- Joins a centrifuge's motor shaft to exchangeable rotors, at up to 11,000 rpm. Heights in mm from the wide end of the rotors' conical bore.
- Motor shaft: 8 mm, from the motor's face at -18 to -4, with a 0.5 mm deep flat along its top 11 mm.
- Rotor, 1.3 kg loaded: bore 26 mm at 0, 20 mm at +10. A slot in its underside, 36 x 3.2 mm and 9.5 mm deep, takes a bought 3 x 32 mm cross pin. It must lift off freely.
- Rotor nut: M8, thread from +13.8 to +23.5, tail down to +10.7. It must not catch while a rotor stands on the pin.
- Fixed rubber neck: bore 28 mm, outside 31 mm, top at -4.5. Spills must stay out of it. If the motor sways, the spindle must touch it before 4.6 mm.
- Wiped with water and 70% ethanol.
- 2,000 a year.

I turn the spindle from stainless steel 303, which cuts freely and stands the spills and cleaning.

The cone loses 3 mm a side over 10 mm, or 16.7°. That is steeper than the 11° at which a friction of 0.2 would hold it, so the rotor lifts off. The pin's hole is at +7. The pin's top is then at +8.5, 1 mm short of the slot's end, and the rotor seats on the cone alone.

The thread ends at +21 and gives the nut 7.2 mm of grip. A rotor standing on the pin is 8.5 mm high, which puts the nut's first thread at 22.3 mm, out of reach.

The 20 mm body leaves 4 mm to the neck, so it touches in time. Above the neck a 34 mm slinger overhangs it by 1.5 mm all round. The 8.02 mm bore is 12 mm deep and leaves a film's room for retaining compound; a cross hole takes an M4 set screw onto the flat.

The part in OpenSCAD (millimetres):

```openscad
// Spindle. Its slinger roofs the fixed rubber neck.
// The wide end of the rotors' bore, the brief's height 0, is at z = HUB_Z here.

$fn = 96;
eps = 0.01;

HUB_Z = 130;
CONE_D = 26;
CONE_TOP_D = 20;
CONE_TOP_Z = 140;
DRIVE_PIN_D = 3;
DRIVE_PIN_L = 32;
DRIVE_PIN_Z = 137;
SPINDLE_D = 20;
SPINDLE_Z = 114;
SPINDLE_TOP_Z = 151;
SET_SCREW_Z = 120;
SLINGER_D = 34;
SLINGER_Z = [127, 129];
THREAD_D = 8;
SHAFT_D = 8;

SPINDLE_BORE = SHAFT_D + 0.02;
SPINDLE_BORE_DEPTH = 12;
SPINDLE_NOSE = [
    [THREAD_D / 2 - 1, SPINDLE_TOP_Z],
    [THREAD_D / 2, SPINDLE_TOP_Z - 1],
    [THREAD_D / 2, CONE_TOP_Z],
    [CONE_TOP_D / 2, CONE_TOP_Z],
    [CONE_D / 2, HUB_Z],
    [CONE_D / 2, SLINGER_Z[1]],
    [SLINGER_D / 2, SLINGER_Z[1]]
];

// The profile (r, z) revolved about z.
module turned(points) {
    rotate_extrude() polygon(points);
}

module spindle() {
    floor = SPINDLE_Z + SPINDLE_BORE_DEPTH;
    difference() {
        turned(concat(
            [[0, SPINDLE_TOP_Z]],
            SPINDLE_NOSE,
            [
                [SLINGER_D / 2, SLINGER_Z[0]],
                [SPINDLE_D / 2, SLINGER_Z[0]],
                [SPINDLE_D / 2, SPINDLE_Z],
                [0, SPINDLE_Z]
            ]
        ));
        turned([
            [0, SPINDLE_Z - eps],
            [SPINDLE_BORE / 2, SPINDLE_Z - eps],
            [SPINDLE_BORE / 2, floor],
            [3.9, floor],
            [3.9, floor + 0.65],
            [0, floor + 3]
        ]);
        translate([0, 0, DRIVE_PIN_Z])
            rotate([0, 90, 0])
                cylinder(h = DRIVE_PIN_L, d = DRIVE_PIN_D, center = true);
        translate([SPINDLE_D / 2, 0, SET_SCREW_Z])
            rotate([0, 90, 0])
                cylinder(h = SPINDLE_D, r = 2, center = true);
    }
}

spindle();
```
